- Stands on an instrument's deck and guides an optical head up and down over 16 mm. The head must stay aligned with a hole in the deck.
- Datum: the head's optical axis at the deck's top; x right, y back, z up.
- Deck: M4 threads at (-65, -14) and (-25, -14); 3 mm dowels at (-68, 10) and (-24, 10), standing 5 mm proud.
- Guide rail, 9 wide and 48 long, on an upright face at y = 23: M3 at x = -36, z = 23 and 43.
- Home sensor on the same face: M3 at x = -69.5 and -50.5, z = 24.
- Motor plate on top at z = 59: M3 at (-63, 27) and (-29, 27).
- The head's underside comes down to z = 5 and needs a stop there.
- Room: x from -84 to -13.
- Load: the head's weight, about 1.5 N.
- Dry indoor air; 1,200 a year.

All the interfaces lie on a foot, an upright face and a top edge, so one constant L section serves. It is sawn to 54 mm from aluminium section and then only drilled, tapped and slotted. A milled block would lose most of its metal for the same shape.

The load is tiny, so the screws set the thickness. The upright is 8 mm: the rail's M3 x 10 screws get 7 mm of thread in it, and the M3 threads in its top edge keep 2.5 mm of metal on either side. The foot is 5 mm thick, which puts its top exactly where the head must stop.

Two dowels hold the alignment. One sits in a 3.04 mm hole. The other sits in a slot 4 mm long that points at the first, so an error in their spacing can't jam the column, while the slot's sides still stop it turning. Two M4 screws hold it down.

The model, in build123d:

```python
"""Focus column."""

from functools import cache
from math import radians, tan
from build123d import *

UP = (0, 0, 1)
FRONT = (0, -1, 0)
CUT = Mode.SUBTRACT
PITCH = {3: 0.5, 4: 0.7, 5: 0.8, 6: 1, 12: 1}
CLEAR = {3: 3.4, 4: 4.5, 6: 6.6}
DOWEL_FREE = 3.04
DOWEL_SLOT = 4
SENSOR_HOLES = [(0, -9.5), (0, 9.5)]
SENSOR_HOLES_X = [(y, x) for x, y in SENSOR_HOLES]
COLUMN_X, COLUMN_FACE, COLUMN_H, COLUMN_FOOT, COLUMN_T = (-73, -19), 23, 59, 5, 8
COLUMN_SCREWS, CAP_SCREWS = [(-65, -14), (-25, -14)], [(-63, 27), (-29, 27)]
COLUMN_DOWELS = [(-68, 10), (-24, 10)]
Z_RAIL_X = -36
Z_RAIL_Z = 33
Z_SENSOR = (-60, 24)


def slope(degrees):
    return tan(radians(degrees))


def at(point, way=UP):
    return Location(Plane(point, z_dir=way))


def on(z, points, origin=(0, 0)):
    """A pattern on a level face."""
    return [(origin[0] + x, origin[1] + y, z) for x, y in points]


def facing(y, points, origin=(0, 0)):
    """A pattern (x, z) on a face that looks along y."""
    return [(origin[0] + x, y, origin[1] + z) for x, z in points]


def boss(points, way, d, height, taper=0, mode=Mode.ADD):
    with Locations(*[at(p, way) for p in points]):
        stand = (Align.CENTER, Align.CENTER, Align.MIN)
        Cone(d / 2, d / 2 - height * slope(taper), height, align=stand, mode=mode) if taper else Cylinder(d / 2, height, align=stand, mode=mode)


def drill(points, way, d, depth, taper=0):
    """Holes into a face that looks toward way."""
    boss(points, -Vector(way), d, depth, taper, CUT)


def tap(points, way, d, depth):
    """Blind threads, with the core hole running on below them."""
    drill(points, way, d, depth)
    drill(points, way, d - PITCH[d], depth + 3 * PITCH[d])


def dowel_seats(points, depth, slotted):
    """Seats for two dowels in a level face: the second is a slot that points at the first, and takes up the scatter of their distance."""
    drill(points, UP, DOWEL_FREE, depth)
    if slotted:
        with BuildSketch(Plane(points[1], x_dir=Vector(points[1]) - Vector(points[0]), z_dir=UP)) as slot:
            SlotOverall(DOWEL_SLOT, DOWEL_FREE)
        extrude(slot.sketch, -depth, mode=CUT)


@cache
def make_column(slotted=True):
    with BuildPart() as column:
        with BuildSketch(Plane.YZ.offset(COLUMN_X[0])) as outline:
            back = COLUMN_FACE + COLUMN_T
            Polygon((-20, 0), (back, 0), (back, COLUMN_H), (COLUMN_FACE, COLUMN_H), (COLUMN_FACE, COLUMN_FOOT), (-20, COLUMN_FOOT), align=None)
        extrude(amount=COLUMN_X[1] - COLUMN_X[0])
        drill(on(COLUMN_FOOT, COLUMN_SCREWS), UP, CLEAR[4], COLUMN_FOOT)
        dowel_seats(on(COLUMN_FOOT, COLUMN_DOWELS), COLUMN_FOOT, slotted)
        tap(on(COLUMN_H, CAP_SCREWS), UP, 3, 8)
        holes = facing(COLUMN_FACE, [(0, -10), (0, 10)], (Z_RAIL_X, Z_RAIL_Z)) + facing(COLUMN_FACE, SENSOR_HOLES_X, Z_SENSOR)
        drill(holes, FRONT, 3, COLUMN_T)
    return column.part


result = make_column()
```
